- Holds a small motor above a toy car's deck. Datum: the motor's axis and its back face; distances run from the back toward the nose.
- Can: 21 mm in diameter, straight to 21.7 mm. A plate's sleeve, 24 mm across, covers the first 12.3 mm and needs an end stop. The plate itself reaches 2.5 mm behind the can's back, and its lower edge is 13 mm below the axis.
- Deck: 18 mm below the axis. A cross-shaped slot with arms 10.5 × 2 mm, 9 mm deep, is centred at 17.5 mm.
- Nothing may reach lower than 30 mm below the axis.
- The plate has two teeth to be held. They lie 7.3 to 9.3 mm either side of centre and 13 to 14 mm below the axis. Their catching faces are at 1.5 mm and face the back.
- Loads: 19 N sideways at the axis; 15 N on the plate, away from the nose, 28 mm to one side of the axis.
- Fitted by hand; both joints must release without tools.
- 50,000 a year.

Gripping, latching and plugging in all need springy plastic, so one ABS moulding does all three. It parts in its middle plane.

The C-shaped jaws have a 20.5 mm bore, 0.5 mm under the can, so they always press. Each is a 1.5 mm leaf with a narrow rib toward the can, which keeps it flexible. The clip is 10 mm long and starts 0.2 mm past the sleeve's end, which stops on it.

A 1.6 mm leaf runs under the sleeve toward the motor's back. Its T-shaped head catches both teeth with 0.15 mm of play, and pressing it down frees the plate. A head of 3.2 mm is long enough to hold them, but it lies hidden under the plate and ends 0.65 mm short of its outer face, so a finger finds nothing to press. The head is therefore 10.2 mm long, which leaves a ledge of about 6 mm for a fingertip. It overlaps the teeth by 0.75 mm, so the ledge's end must drop about 2 mm to free them, and the deck lies 3.5 mm below it.

The stem ends in a cross-shaped plug with shoulders on the deck. Its two 1.5 mm legs carry 0.5 mm barbs that snap below the slot and can be pinched. The side load gives 19 × 18 = 340 N mm at the deck. The core between the legs alone would see about 35 MPa, close to ABS's yield, so this needs a test.

CAD program (CadQuery, mm):

```python
"""Motor clip. A C-clip for a can on the z axis, with a latch for the motor plate, on a stem along -y that ends in a cross-shaped plug with two barbed legs. z = 0 is the clip's middle, 17.5 mm from the motor's back, and z points toward that back; y is up."""

from math import atan, cos, degrees, hypot, radians, sin, tan
import cadquery as cq

DRAFT = 1
LEAN = tan(radians(DRAFT))
WALL = 2  # the deck's thickness
DECK_Z = 24
CROSS_L = 10.5
CROSS_W = 2
SLOT_LIP_H = 7
MOTOR_Y, MOTOR_Z = 140.5, 42  # the motor's back, on the plate's nose-side face
PLATE_MID_W = 26
MOTOR_D = 21
CLIP_Y, CLIP_L, CLIP_D, CLIP_MOUTH, STEM_W, STEM_WALL = 158, 10, 25.8, 70, 5.5, 1.3  # the mouth in degrees
CLIP_LAND = 5.8  # the straight part of its bore
CLIP_PINCH = 0.5  # moulded so much smaller than the can: each jaw presses with about 4 N
JAW_T, JAW_RIB_W, JAW_FROM, JAW_ARC = 1.5, 3, -25, 67  # between its solid root and its tip each jaw is a ribbed leaf; in degrees
STEM_WEB_W, PLUG_PLAY, LEG_T, LEG_SLIT, LEG_ROOT = 13, 0.1, 1.5, 1.2, 0.5
BARB, BARB_L, BARB_PLAY = 0.5, 2.5, 0.2  # pinched from below to take the motor unit off
LATCH_T, LATCH_GAP, LATCH_PLAY, LATCH_EAR_L = 1.6, 0.1, 0.15, 10.2  # pressed down to take the motor out, by the 6.35 that stand out past the plate
KEEL_T = 2
CATCH_Z = 1.5
LATCH_TOP = -PLATE_MID_W / 2 - LATCH_GAP
CATCH_REACH = CLIP_Y - MOTOR_Y - CATCH_Z + LATCH_PLAY  # from the clip's middle to the latch's ears
NECK_HALF = STEM_WEB_W / 2 + CATCH_REACH * LEAN * 2.2
KEEL_X = NECK_HALF + LATCH_PLAY


def latch():
    """A flat leaf along z, as wide as the clip's web, with a T-shaped head."""
    top, tip, ear = LATCH_TOP, CATCH_REACH + LATCH_EAR_L, KEEL_X + KEEL_T + 1
    lean = tip * LEAN * 0.55
    side = [(STEM_WEB_W / 2, 0), (NECK_HALF, CATCH_REACH), (ear, CATCH_REACH), (ear - LATCH_EAR_L * LEAN, tip)]
    leaf = (
        cq.Workplane("YZ", origin=(-ear, 0, 0))
        .polyline([(top, 0), (top - lean, tip), (top - LATCH_T + lean, tip), (top - LATCH_T, 0)])
        .close()
        .extrude(2 * ear)
        .edges("|X").edges(">Z").edges(">Y")
        .fillet(0.5)
    )
    head = (
        cq.Workplane("XZ")
        .polyline([*side, *[(-x, z) for x, z in reversed(side)]])
        .close()
        .extrude(CLIP_D)
        .edges("|Y").edges(">Z")
        .fillet(0.8)
    )
    return leaf.intersect(head)


def polar(radius, angle):
    """The point (x, y) at an angle in degrees."""
    return radius * cos(radians(angle)), radius * sin(radians(angle))


bore, outer, half, drop = (MOTOR_D - CLIP_PINCH) / 2, (CLIP_D - CLIP_PINCH) / 2, CLIP_L / 2, MOTOR_Z - DECK_Z
arm, root = (CROSS_L - PLUG_PLAY) / 2, (CROSS_W - PLUG_PLAY) / 2
catch = -(drop + WALL + SLOT_LIP_H + BARB_PLAY)
end, saddle = catch - BARB_L, -MOTOR_D / 2

# the plug's blade, with a lead-in
tip = root - (arm - root) * LEAN * 0.6
side = [(tip, -arm), (root, -root), (root, root), (tip, arm)]
blade = (
    cq.Workplane("XZ", origin=(0, 0.1 - drop, 0))
    .polyline([*side, *[(-x, -y) for x, y in side]])
    .close()
    .extrude(0.1 - drop - end)
    .faces("<Y").edges()
    .chamfer(0.4)
)

# web across it, with shoulders on the deck and the legs
leg, stub, barb = arm - LEG_T, arm - LEG_T - LEG_SLIT, CROSS_L / 2 + BARB
slit_top = -drop - LEG_ROOT
web = (
    cq.Workplane("XY", origin=(0, 0, -root))
    .moveTo(0, saddle - 1)
    .lineTo(STEM_WEB_W / 2, saddle + 0.5)
    .lineTo(STEM_WEB_W / 2, -drop)
    .lineTo(arm, -drop)
    .lineTo(arm, catch)
    .lineTo(barb, catch)
    .lineTo(barb, catch - 0.4)
    .lineTo(arm - 0.3, end)
    .lineTo(leg, end)
    .lineTo(leg, slit_top - LEG_SLIT / 2)
    .threePointArc(((leg + stub) / 2, slit_top), (stub, slit_top - LEG_SLIT / 2))
    .lineTo(stub, end + 1)
    .lineTo(stub - 0.5, end + 0.5)
    .lineTo(0, end + 0.5)
    .mirrorY()
    .extrude(2 * root)
)

# jaws, whose saddle lies under the can
corners = [
    (bore + 0.4, -half), (outer - half * LEAN, -half), (outer, 0), (outer - half * LEAN, half),
    (bore + 0.4, half), (bore + 0.1, half - 0.5), (bore, CLIP_LAND / 2), (bore, -CLIP_LAND / 2), (bore + 0.1, 0.5 - half),
]
profile = cq.Sketch().polygon([*corners, corners[0]]).vertices(">>X[-2]").fillet(0.5).reset()
jaws = (
    cq.Workplane("XZ", origin=(0, saddle + bore, 0))
    .placeSketch(profile)
    .revolve(360, (0, 0, 0), (0, 1, 0))
)
mouth_x = CLIP_D * tan(radians(CLIP_MOUTH / 2))
mouth = (
    cq.Workplane("XY")
    .polyline([(0, 0), (mouth_x, CLIP_D), (-mouth_x, CLIP_D)])
    .close()
    .extrude(half, taper=-DRAFT)
)
depth = outer - JAW_T - bore
start, middle, stop = JAW_FROM, JAW_FROM + JAW_ARC / 2, JAW_FROM + JAW_ARC
cap_r, cap_angle = hypot(bore, depth), degrees(atan(depth / bore))
relief = (
    cq.Workplane("XY", origin=(0, saddle + bore, -half))
    .moveTo(*polar(bore + depth, start))
    .threePointArc(polar(bore + depth, middle), polar(bore + depth, stop))
    .threePointArc(polar(cap_r, stop + cap_angle), polar(bore - depth, stop))
    .threePointArc(polar(bore - depth, middle), polar(bore - depth, start))
    .threePointArc(polar(cap_r, start - cap_angle), polar(bore + depth, start))
    .close()
    .extrude(half - JAW_RIB_W / 2, taper=DRAFT)
    .mirror("XY", (0, 0, 0), union=True)
    .mirror("YZ", (0, 0, 0), union=True)
)

# stem and latch; the stem is cored out from the motor's nose side
stem_h = drop + saddle - 1
stem = (
    cq.Workplane("XY")
    .center(0, -drop + stem_h / 2)
    .rect(STEM_W, stem_h)
    .extrude(half - 0.3, taper=DRAFT * 0.6)
)
nose, back = [
    cq.Sketch()
    .rect(STEM_W - 2 * wall, drop - CLIP_D / 2 + STEM_WALL - 2 * wall)
    .vertices()
    .fillet(0.5)
    .reset()
    for wall in (STEM_WALL, STEM_WALL + CLIP_L * LEAN)
]
core = (
    cq.Workplane("XY", origin=(0, -(drop + CLIP_D / 2) / 2 + STEM_WALL / 2, -half))
    .placeSketch(nose, back.moved(cq.Location(cq.Vector(0, 0, CLIP_L - WALL))))
    .loft()
)

result = (
    blade.union(web)
    .union(jaws)
    .cut(mouth)
    .cut(mouth.mirror("XY"))
    .cut(relief)
    .union(stem)
    .union(stem.mirror("XY"))
    .union(latch())
    .cut(core)
)
```
